This door closes a toy's three-AA box and also carries the rear axle. It must hold when a child pulls both wheels together, with 90 N straight out of the box.

Datum: the box's mouth; x across, z into the box, y toward the axle.
- Recess: 32.3 mm wide, y from -20.8 to 27.2. At the rear a 12 mm wide gap is left for a finger.
- The box's 1.5 mm plate has two slots, |x| 1.1 to 10.9, y 19.5 to 25.6.
- M2.5 insert at (0, -16.3). The screw, necked to 1.9 mm, must stay in the door with its 4.5 mm clip.
- Axle: 3 mm, at y = 22, z = -8; wheel hubs begin at x = ±23.1.
- Two contact strips, 0.3 mm thick, seat at z = -4.6, centred at (-3.7, 1.4) and (9.3, 2.1) and lying at 60° and 75° to x. Each has 1.9 mm holes 3.6 mm apart.

Soap gets on it. Volume is 100,000 a year.

The pull acts at y = 22, close to the slots and far from the screw, so the slotted end must do the work. Two toes, each 13 mm wide and 1.6 mm thick, hook over the box's plate. They take 90 × 38.3 / 42.8 = 81 N, which stresses their stems to about 16 MPa. The same pull on one wheel alone, which a child will try, is harder on them, and sets their width and material. It acts at the tread, x = 28.5; the door then bears on its far edge, x = -16, and the near toe takes 81 × 44.5 / 24 = 150 N, about 59 MPa. ABS yields near 40 MPa, so the door is moulded in PA6 with 30% glass, which bears about 100 MPa when moist and isn't harmed by soap. Toes 9 mm wide would take 81 × 44.5 / 22 = 164 N, about 92 MPa: more than twice what ABS stands, and too near the limit of the PA6.

The toes reach |x| 14.5, beyond the box's slots. The box's designer is asked to lengthen the slots outward from |x| 10.9 to 14.9, and to mould the box in the same PA6, since its plate takes the near toe's 150 N too.

The door is a moulded shell with a 1.7 mm arched back. A 6 mm sleeve across it holds the axle and ends in 11.5 mm collars, about 0.3 mm short of each hub. A bore 46 mm long would need very long slides. Instead the middle is open to the inside and formed by the core, and only the last 9.3 mm at each end is a closed bearing made by a slide.

Ribs rise to the contacts' seats, with 1.8 mm pegs that are melted over the strips. At the screw the door is 2 mm thick, with a recess inside for the clip and a nose at the rear edge for a fingertip.

The model, in FreeCAD:

```python
"""Battery door."""

import math
import FreeCAD as App
import Part
from FreeCAD import Vector

WALL = 1.7  # the door's back
DRAFT, LEAST_DRAFT = 0.7, 0.55
PLATE = 1.5  # the box's plate, which the toes hook over
RIB = 1.2
PLAY = 0.1  # between the toes and the plate
SCREW_HEAD = 4.9
CLEAR = 2.9
JOURNAL_RUNNING = 3.2
JOURNAL_CLOSE = 3.1
CAPTIVE_HEAD = 5
CLIP_D = 4.5
CLIP_ROOM = 0.7
DOOR_T = 2
SLEEVE_D, SLEEVE_END, COLLAR_D, COLLAR_W, SLEEVE_BORE_X = 6, 22.8, 11.5, 1.3, 13.5
BAY_AXLE = (22, -8)
DOOR_W, DOOR_REAR, DOOR_FRONT, DOOR_CROWN, DOOR_VAULT, DOOR_SCREW = 32, -20.5, 25, -9.4, 42, (0, -16.3)
DOOR_FACE_W, DOOR_BEVEL = 28, (-4.4, -7)  # its sides are bevelled between these heights
NOSE_W = 10
NOSE_AT = (0, -17)
DOOR_SEAT, TOE_X, TOE_W, TOE_T, TOE_L = -4.6, 1.5, 13, 1.6, 2  # in PA6 with 30% glass, either toe takes a pull of 90 N on the wheel beside it
TOE_FRONT = DOOR_FRONT - RIB + TOE_T
CELL_PITCH, CELL_Y = 14.8, -5
CELL_A, CELL_B = (CELL_PITCH / 2, CELL_Y), (-CELL_PITCH / 2, CELL_Y)
CELL_C = (0, CELL_Y + CELL_PITCH * math.sin(math.radians(60)))
RETURN = (CELL_A[0] + CELL_PITCH * math.sin(math.radians(15)), CELL_Y + CELL_PITCH * math.cos(math.radians(15)))  # where the door meets the box's minus spring
STRIP_T = 0.3
STAKE_D = 1.8
STAKE_HEAD = 3
STAKE_H = 0.6
STAKE_OFF = 1.8
DOOR_BRIDGES = [(((a[0] + b[0]) / 2, (a[1] + b[1]) / 2), math.degrees(math.atan2(b[1] - a[1], b[0] - a[0]))) for a, b in ((CELL_B, CELL_C), (CELL_A, RETURN))]


def post(d, z0, z1, at=(0, 0), draft=DRAFT):
    """A round feature, d across at z0, that narrows toward z1 (a negative draft widens it)."""
    h = abs(z1 - z0)
    base = Vector(at[0], at[1], min(z0, z1))
    if not draft:
        return Part.makeCylinder(d / 2, h, base)
    low, high = d / 2, d / 2 - h * math.tan(math.radians(draft))
    if z1 < z0:
        low, high = high, low
    return Part.makeCone(low, high, h, base)


def boss(d, tip, root, at=(0, 0)):
    return post(d, tip, root, at, -DRAFT)


def pin(d, z0, z1, at=(0, 0)):
    return post(d, z0, z1, at, 0)


def outline(corners, z=0):
    """A wire at height z from its corners (x, y, radius)."""
    points = [Vector(x, y, z) for x, y, _ in corners]
    ends, arcs = [], []
    for k, (_, _, r) in enumerate(corners):
        here = points[k]
        before = (points[k - 1] - here).normalize()
        after = (points[(k + 1) % len(points)] - here).normalize()
        half = before.getAngle(after) / 2
        start, end = here + before * (r / math.tan(half)), here + after * (r / math.tan(half))
        ends.append((start, end))
        if r:
            middle = here + (before + after).normalize() * (r / math.sin(half) - r)
            arcs.append(Part.Arc(start, middle, end).toShape())
        else:
            arcs.append(None)
    edges = []
    for k, arc in enumerate(arcs):
        edges.append(Part.LineSegment(ends[k - 1][1], ends[k][0]).toShape())
        if arc:
            edges.append(arc)
    return Part.Wire(edges)


def rect(x0, x1, y0, y1, z, r=0):
    return outline([(x0, y0, r), (x1, y0, r), (x1, y1, r), (x0, y1, r)], z)


def tapered(*ends):
    """A solid between two rectangles, each x0, x1, y0, y1, z and perhaps a corner radius."""
    return Part.makeLoft([rect(*end) for end in ends], True, True)


def block(x0, x1, y0, y1, z0, z1, r=0, draft=DRAFT):
    """A rectangle at z0, extruded to z1; it narrows on the way (a negative draft widens it)."""
    by = abs(z1 - z0) * math.tan(math.radians(draft))
    return tapered((x0, x1, y0, y1, z0, r), (x0 + by, x1 - by, y0 + by, y1 - by, z1, r - by if r else 0))


def rib(x0, x1, y0, y1, tip, root):
    return block(x0, x1, y0, y1, tip, root, 0, -DRAFT)


def turned(corners):
    """A profile of (radius, z), revolved about z."""
    points = [Vector(x, 0, z) for x, z in corners]
    return Part.Face(Part.makePolygon(points + points[:1])).revolve(Vector(0, 0, 0), Vector(0, 0, 1), 360)


def along_x(solid):
    """A feature drawn in y and z of the side view, with its height along x."""
    return solid.transformed(App.Placement(Vector(0, 0, 0), App.Rotation(Vector(1, 1, 1), 120)).toMatrix())


def pair(solid):
    return [solid, Part.makeCompound([solid]).mirror(Vector(0, 0, 0), Vector(1, 0, 0)).Solids[0]]


FAR = 60  # farther than the door reaches


def stake(place, x):
    """A peg through a contact: its head is melted down after the contact is on."""
    peg = pin(STAKE_D, 0, STRIP_T, (x, 0)).fuse(pin(STAKE_HEAD, STRIP_T, STRIP_T + STAKE_H, (x, 0)))
    return peg.transformed(place.toMatrix())


def captive_hole(at):
    """In a door whose inner face is z = 0: the screw's hole, and the recess of its clip."""
    return pin(CLEAR, -DOOR_T, 0, at).fuse(pin(CLIP_D + 0.5, -CLIP_ROOM, 0, at))


def door_vault(inset):
    """The door's back: a vault across it, with 0.3 mm folds that carry on those of the toy's skin."""
    folds = [Vector(DOOR_VAULT - inset - (0 if inset else 0.3) * (k % 2), DOOR_REAR - 4.5 + 4.5 * k, 0) for k in range(13)]
    if inset:
        back = Part.LineSegment(folds[0], folds[-1])
    else:
        back = Part.BSplineCurve()
        back.interpolate(folds)
    rest = Part.makePolygon([folds[-1], Vector(20, folds[-1].y, 0), Vector(20, folds[0].y, 0), folds[0]])
    profile = Part.Face(Part.Wire([back.toShape()] + rest.Edges))
    profile.rotate(Vector(0, 0, 0), Vector(0, 1, 0), 40)
    vault = profile.revolve(Vector(0, 0, 0), Vector(0, 1, 0), 100)
    vault.translate(Vector(0, 0, DOOR_CROWN + DOOR_VAULT))
    return vault


def door_sides(inset):
    high, low = DOOR_BEVEL
    x, run = DOOR_W / 2 - 1.25 * inset, (DOOR_W - DOOR_FACE_W) / 2 / (high - low)
    bottom, top = x - run * (high + 12), x + run * (1 - high)
    points = [Vector(-bottom, -FAR, -12), Vector(bottom, -FAR, -12), Vector(top, -FAR, 1), Vector(-top, -FAR, 1)]
    return Part.Face(Part.makePolygon(points + points[:1])).extrude(Vector(0, 2 * FAR, 0))


def axle_bores():
    return pair(along_x(post(JOURNAL_CLOSE, SLEEVE_BORE_X - 0.2, FAR, BAY_AXLE, -LEAST_DRAFT)))


(y, z), r, side = BAY_AXLE, SLEEVE_D / 2, DOOR_W / 2
collar = turned([(0, -COLLAR_W - 0.3), (COLLAR_D / 2, -COLLAR_W), (COLLAR_D / 2, -0.2), (0, 0.1)])
collar.translate(Vector(y, z, SLEEVE_END))
under, top = PLATE + PLAY, PLATE + PLAY + TOE_T
toe = outline([(TOE_FRONT - TOE_T, 0, 0), (TOE_FRONT, 0, 0), (TOE_FRONT, under, 0.3), (TOE_FRONT + TOE_L, under, 0), (TOE_FRONT + TOE_L, top, 0.6), (TOE_FRONT - TOE_T, top, 0.8)], TOE_X)

door = block(-side, side, DOOR_REAR, DOOR_FRONT, 0, DOOR_CROWN - 1, 2)
door = door.fuse(post(NOSE_W, 0, DOOR_CROWN - 1, NOSE_AT)).removeSplitter()
door = door.common(door_vault(0)).removeSplitter()
back = min(door.Faces, key=lambda f: f.CenterOfMass.z)
door = door.makeFillet(1, back.Edges)
door = door.common(door_sides(0)).removeSplitter()
saddle = tapered((-side - 0.02, side + 0.02, y - r - 0.15, y + r + 0.15, 0), (-side - 0.12, side + 0.12, y - r - 0.05, y + r + 0.05, z))  # saddle of the sleeve
door = door.fuse(saddle).removeSplitter()

hollow = block(-side + RIB, side - RIB, DOOR_REAR + RIB, DOOR_FRONT - RIB, 0, DOOR_CROWN - 1, 2 - RIB)
hollow = hollow.common(door_vault(WALL)).common(door_sides(RIB))
hollow = hollow.cut(Part.makeBox(2 * FAR, FAR - (y - r), z + r + 0.1 - DOOR_CROWN, Vector(-FAR, y - r, DOOR_CROWN)))
door = door.cut(hollow).removeSplitter()

sleeve = along_x(pin(SLEEVE_D, 1 - SLEEVE_END, SLEEVE_END - 1, BAY_AXLE))
door = door.fuse([sleeve] + pair(along_x(collar))).removeSplitter()
door = door.cut(axle_bores() + [along_x(pin(JOURNAL_RUNNING, -SLEEVE_BORE_X, SLEEVE_BORE_X, BAY_AXLE))]).removeSplitter()
door = door.cut(rib(-SLEEVE_BORE_X, SLEEVE_BORE_X, y - JOURNAL_RUNNING / 2, y + JOURNAL_RUNNING / 2, z, z + r + 0.2)).removeSplitter()

for middle, angle in DOOR_BRIDGES:
    place = App.Placement(Vector(middle[0], middle[1], DOOR_SEAT), App.Rotation(Vector(0, 0, 1), angle))
    bridge = rib(-CELL_PITCH / 2 - 2, CELL_PITCH / 2 + 2, -1, 1, 0, -5).transformed(place.toMatrix())
    door = door.fuse(bridge.common(door_vault(WALL / 2))).removeSplitter()
    door = door.fuse([stake(place, x) for x in (-STAKE_OFF, STAKE_OFF)]).removeSplitter()

screw_boss = boss(SCREW_HEAD + 2.7, 0, DOOR_CROWN, DOOR_SCREW)
screw_boss.rotate(Vector(DOOR_SCREW[0], DOOR_SCREW[1], 0), Vector(0, 0, 1), -90)  # its seam lies in the rear wall
door = door.fuse(screw_boss.common(door_vault(WALL / 2))).removeSplitter()
door = door.cut([boss(CAPTIVE_HEAD + 0.4, -DOOR_T, DOOR_CROWN - 1, DOOR_SCREW), captive_hole(DOOR_SCREW)]).removeSplitter()

door = door.fuse(pair(along_x(Part.Face(toe).extrude(Vector(0, 0, TOE_W))))).removeSplitter()  # they hook over the box's rim
door = door.fuse(pair(tapered((TOE_X, TOE_X + TOE_W, DOOR_FRONT - 0.5, TOE_FRONT, 0), (TOE_X + 0.1, TOE_X + TOE_W - 0.1, DOOR_FRONT - 0.5, DOOR_FRONT - 0.1, z)))).removeSplitter()

result = door
Part.show(result)
```
